Our stirrer has touch keys under 3 mm of glass and a 0.3 mm film, but the circuit board lies well below. We need the conductor that bridges the gap, 20,000 a year, two per unit.

Heights are from the board's top face, positions from the key's centre. The film's underside is at 6.6 mm. The lid under it is 2 mm thick, with an opening 11 mm wide and 12.2 mm long. The board is 1.6 mm thick and has two plated slots, 2 x 0.6 mm, at 4.1 mm to either side and 5.5 mm back. The finger's capacitance should be as large as the opening allows. Heights vary a little from unit to unit; contact with the film must survive that without lifting it. Nothing else holds the part, and it must stand by itself while it is soldered.

Capacitance grows with area and falls with distance, so the plate nearly fills the opening, 10 x 11.2 mm, and touches the film at one edge. Through glass, film and a mean air gap of 0.3 mm that gives about 1.3 pF; a pad on the board itself, under 6.6 mm of air, would give 0.15 pF.

The part has to be spring and conductor at once, so it is phosphor bronze, 0.2 mm thick, stamped and bent in a progressive die and tin plated for soldering. The free plate rises by 5° from its leg, so only the far edge meets the film. At 3° that edge would stand at 6.6 mm and just touch, with no spring in hand: in a unit whose film sits higher, contact would be lost. From the same upper bend, 5° lifts the edge by 11.1 x (tan 5° - tan 3°) = 0.4 mm, to 7.0 mm. The film then presses it back with about 0.25 N, too little to lift the film under its glass, and the spring follows a film that sits up to 0.4 mm higher.

At its foot the leg splits into three. The outer two strips are flat pins, 1.8 mm wide, which have just under 0.2 mm of play along the slots and keep the plate square to its opening. They reach 3 mm down, 1.4 mm past the board. The middle strip bends forward into a foot, 4.4 mm wide, that stands on the board and sets the height. The bends have a 0.6 mm inside radius.

The part in CadQuery (millimetres):

```python
"""Key electrode."""

from math import cos, radians, sin, tan
import cadquery as cq

HEIGHT = 30
GLASS_T = 3
FILM_T = 0.3
GLASS_Z = HEIGHT - GLASS_T
DECK_Z = GLASS_Z - FILM_T
KEY_W = 10
KEY_L = 11.2
KEY_CORNER = 0.8
KEY_T, KEY_BEND_R, KEY_SLOPE, KEY_PIN_W, KEY_PIN_L = 0.2, 0.6, 3, 1.8, 3
KEY_FREE_SLOPE = 5  # the film presses the plate back to KEY_SLOPE
KEY_FOOT_W, KEY_FOOT_L, KEY_SLIT_Z = 4.4, 6, 1.5
KEY_LEG_Y = (KEY_L - KEY_T) / 2
BOARD_Z = 18.5
BOARD_T = 1.6
BOARD_TOP_Z = BOARD_Z + BOARD_T
KEY_H = DECK_Z - BOARD_TOP_Z
KEY_KNEE_Z = KEY_H - KEY_T / 2 - (KEY_L / 2 + KEY_LEG_Y) * tan(radians(KEY_SLOPE))
KEY_TIP_Z = KEY_KNEE_Z + (KEY_L / 2 + KEY_LEG_Y) * tan(radians(KEY_FREE_SLOPE))
KEY_PINS = [(side * (KEY_W - KEY_PIN_W) / 2, KEY_LEG_Y) for side in (-1, 1)]

# The two faces of the sheet, half a thickness either side of its middle.
SLOPE = radians(KEY_FREE_SLOPE)
INNER_Y, OUTER_Y = KEY_LEG_Y - KEY_T / 2, KEY_LEG_Y + KEY_T / 2
KNEE_DZ = KEY_T / 2 * (1 / cos(SLOPE) - tan(SLOPE))
TIP_DY, TIP_DZ = KEY_T / 2 * sin(SLOPE), KEY_T / 2 * cos(SLOPE)


def bend(body, inner, outer):
    """Round a fold of the sheet, given the (y, z) of its inner and outer corners."""
    for (y, z), radius in ((inner, KEY_BEND_R), (outer, KEY_BEND_R + KEY_T)):
        body = body.edges("|X").edges(cq.selectors.NearestToPointSelector((0, y, z))).fillet(radius)
    return body


# A touch key's plate, which slopes so that only its tip is sprung against the film; drawn free, with the tip 0.4 above the film's underside.
plate = (
    cq.Workplane("YZ")
    .polyline([
        (-KEY_L / 2 - TIP_DY, KEY_TIP_Z - TIP_DZ),
        (INNER_Y, KEY_KNEE_Z - KNEE_DZ),
        (INNER_Y, KEY_SLIT_Z),
        (OUTER_Y, KEY_SLIT_Z),
        (OUTER_Y, KEY_KNEE_Z + KNEE_DZ),
        (-KEY_L / 2 + TIP_DY, KEY_TIP_Z + TIP_DZ),
    ])
    .close()
    .extrude(KEY_W / 2, both=True)
)
plate = bend(plate, (INNER_Y, KEY_KNEE_Z - KNEE_DZ), (OUTER_Y, KEY_KNEE_Z + KNEE_DZ))
plate = plate.faces("<Y").edges("not |X").fillet(KEY_CORNER)

foot = (
    cq.Workplane("YZ")
    .polyline([
        (INNER_Y, KEY_SLIT_Z),
        (OUTER_Y, KEY_SLIT_Z),
        (OUTER_Y, 0),
        (KEY_LEG_Y - KEY_FOOT_L, 0),
        (KEY_LEG_Y - KEY_FOOT_L, KEY_T),
        (INNER_Y, KEY_T),
    ])
    .close()
    .extrude(KEY_FOOT_W / 2, both=True)
)
foot = bend(foot, (INNER_Y, KEY_T), (OUTER_Y, 0))

pins = (
    cq.Workplane("XY", origin=(0, 0, KEY_SLIT_Z))
    .pushPoints(KEY_PINS)
    .rect(KEY_PIN_W, KEY_T)
    .extrude(-(KEY_SLIT_Z + KEY_PIN_L))
)

result = plate.union(foot).union(pins)
```
